The carriage runs sideways along a robot's bridge and carries its dispensing head, together 30 N acting 50 mm in front of the shafts. Positions are from the drive screw's axis. Two 12 mm shafts lie 32.5 mm above and below, each with two ball bushes of 21 × 30 mm. The screw's nut has a 14 mm body and a flange with screw holes 10 mm in front and behind. A sheet cover passes 49.5 mm above, and its apron hangs 21 mm in front, down to −6.5 mm. A beam stands 22 mm behind. The head's back plate lies 32 mm in front, with holes 20 mm either side of the middle, 20 and 38 mm below the axis. At the right end this part presses a switch button 19 mm behind and 16 mm below, backed by an adjustable stop against the upright. Quantity: 20 a year, indoors.

The head is outside the cover and the shafts are inside, so the part is a block with a neck that reaches forward under the apron. The neck's top is at −10.5 mm, and the 11 mm radius that joins it to the body clears the apron by 1.8 mm.

It is milled from 6061, with both bush seats bored through in one set-up to keep them parallel. The width of 60 mm is exactly two bushes end to end. The overhang loads each shaft with 30 × 50 / 65 = 23 N, little for ball bushes of this size. M3 threads beside the seats take screws and washers that keep the bushes in.

The back, at 21 mm, leaves 1 mm to the beam and still covers the switch's button. An M4 thread in the right face holds the stop screw. Four M5 threads, 13.5 mm deep, hold the head.

CAD program (FreeCAD, mm):

```python
"""Carriage. Origin: on the X screw. Its neck reaches forward under the cover."""

import math
import FreeCAD as App
import Part
from FreeCAD import Vector

PITCH = {1.6: 0.35, 2: 0.4, 3: 0.5, 4: 0.7, 5: 0.8, 6: 1}
LEAD_IN = 0.5
NUT_SEAT = 14.2
NUT_HOLES = 10
RETAINER_OFFSET = 3  # screw of the washer that keeps a ball bush, beyond its seat
STOP_SCREW_THREAD = 11
X_SHAFT_SPREAD = 65
X_BUSH_D = 21
CARRIAGE_W, CARRIAGE_FRONT, CARRIAGE_BACK, CARRIAGE_HALF = 60, -16, 21, 46.5
NECK_FRONT, NECK_TOP, NECK_R = -32, -10.5, 11
NECK_SCREW_X, NECK_SCREW_ZS = 20, (-38, -20)
X_STOP_AT = (15, 40)
LEFT = Vector(-1, 0, 0)
RIGHT = Vector(1, 0, 0)
FRONT = Vector(0, -1, 0)
BACK = Vector(0, 1, 0)
BOTH = (-1, 1)


def facing(way, *points):
    """Places on a face whose outward normal is way."""
    return [(Vector(*p), way) for p in points]


def drill(body, places, d, depth):
    return body.cut([Part.makeCylinder(d / 2, depth, p, way * -1) for p, way in places])


def sink(body, places, d, top):
    return body.cut([Part.makeCone(top / 2, d / 2, (top - d) / 2, p, way * -1) for p, way in places])


def seat(body, places, d, depth):
    """An H7 bore with its lead-in."""
    body = drill(body, places, d, depth)
    return sink(body, places, d, d + 2 * LEAD_IN)


def tap(body, places, d, depth):
    """A blind thread; its core hole goes three pitches deeper."""
    body = drill(body, places, d, depth)
    return drill(body, places, d - PITCH[d], depth + 3 * PITCH[d])


def nut_screws(nut):
    p, way = nut
    return [(p + BACK * (s * NUT_HOLES), way) for s in BOTH]


def nut_seat(body, nut, through):
    body = seat(body, [nut], NUT_SEAT, through)
    return tap(body, nut_screws(nut), 3, 7)


X_SHAFT_ZS = [s * X_SHAFT_SPREAD / 2 for s in BOTH]
X_NUT = facing(LEFT, (-CARRIAGE_W / 2, 0, 0))[0]
X_RETAINERS = [facing(Vector(s, 0, 0), (s * CARRIAGE_W / 2, 0, z - math.copysign(X_BUSH_D / 2 + RETAINER_OFFSET, z)))[0] for z in X_SHAFT_ZS for s in BOTH]
NECK_SCREWS = [(s * NECK_SCREW_X, z) for s in BOTH for z in NECK_SCREW_ZS]
X_STOP_SCREW = facing(RIGHT, (CARRIAGE_W / 2, *X_STOP_AT))[0]


def side_point(y, z):
    return Vector(-CARRIAGE_W / 2, y, z)


arc_start = side_point(CARRIAGE_FRONT, NECK_TOP + NECK_R)
arc_end = side_point(CARRIAGE_FRONT - NECK_R, NECK_TOP)
arc_reach = NECK_R * (1 - math.sqrt(0.5))
arc_middle = side_point(CARRIAGE_FRONT - arc_reach, NECK_TOP + arc_reach)
outline = Part.makePolygon([
    arc_end,
    side_point(NECK_FRONT, NECK_TOP),
    side_point(NECK_FRONT, -CARRIAGE_HALF),
    side_point(CARRIAGE_BACK, -CARRIAGE_HALF),
    side_point(CARRIAGE_BACK, CARRIAGE_HALF),
    side_point(CARRIAGE_FRONT, CARRIAGE_HALF),
    arc_start,
])
neck_fillet = Part.Arc(arc_start, arc_middle, arc_end).toShape()
side = Part.Face(Part.Wire(outline.Edges + [neck_fillet]))

carriage = side.extrude(Vector(CARRIAGE_W, 0, 0))
carriage = seat(carriage, facing(RIGHT, *[(CARRIAGE_W / 2, 0, z) for z in X_SHAFT_ZS]), X_BUSH_D, CARRIAGE_W)
carriage = sink(carriage, facing(LEFT, *[(-CARRIAGE_W / 2, 0, z) for z in X_SHAFT_ZS]), X_BUSH_D, X_BUSH_D + 2 * LEAD_IN)
carriage = nut_seat(carriage, X_NUT, CARRIAGE_W)
carriage = tap(carriage, X_RETAINERS, 3, 6)
carriage = tap(carriage, [X_STOP_SCREW], 4, STOP_SCREW_THREAD)
carriage = tap(carriage, facing(FRONT, *[(x, NECK_FRONT, z) for x, z in NECK_SCREWS]), 5, 13.5)

result = carriage
Part.show(result)
```
